The vertical ball screw of a dispensing head hangs in two angular contact bearings, 10 x 26 x 8 mm each, stacked in a bore in an 18 mm aluminium plate. Their outer rings stand 0.3 mm above the plate and must be held down against 640 N of upward thrust. The outer rings' inner edge is 21.2 mm across, and everything inside that turns, including a lock nut 18.5 mm across its corners that sits on the inner rings. Four M3 screws enter the plate 14 mm each way from the screw's axis. The plate's front edge is 22 mm from the axis, and a belt pulley turns 7.3 mm above the bearings.

Only the outer rings may be touched. The 22 mm bore clears the 21.2 mm edge and the lock nut, and leaves a ring 2 mm wide to press on. 640 N over its 151 mm² is 4.2 MPa.

The piece is a 40 mm square of 3 mm S235, laser-cut, tumbled and zinc plated. The square keeps 2 mm inside the plate's front edge and leaves 6 mm from each screw's centre to the sides.

Because the rings stand proud, the retainer bears on them and stays 0.3 mm clear of the plate, so the screws' whole pull goes into the bearings. Each screw carries 160 N of the thrust. They must be drawn down evenly, crosswise, or the plate tilts.

With button heads the stack is about 4.7 mm high, which leaves 2.6 mm under the pulley.

The part in FreeCAD (millimetres):

```python
"""Bearing retainer."""

import FreeCAD as App
import Part
from FreeCAD import Vector

CLEARANCE = {3: 3.4, 4: 4.5, 5: 5.5, 6: 6.6}
RETAINER_T = 3

retainer = Part.makeBox(40, 40, RETAINER_T, Vector(-20, -20, 0))
corners = [e for e in retainer.Edges if abs(e.CenterOfMass.z - RETAINER_T / 2) < 1e-6]
retainer = retainer.makeFillet(4, corners)

holes = [Part.makeCylinder(22 / 2, RETAINER_T + 2, Vector(0, 0, -1))]
for x in (-14, 14):
    for y in (-14, 14):
        holes.append(Part.makeCylinder(CLEARANCE[3] / 2, RETAINER_T + 2, Vector(x, y, -1)))
retainer = retainer.cut(holes)

result = retainer
Part.show(result)
```
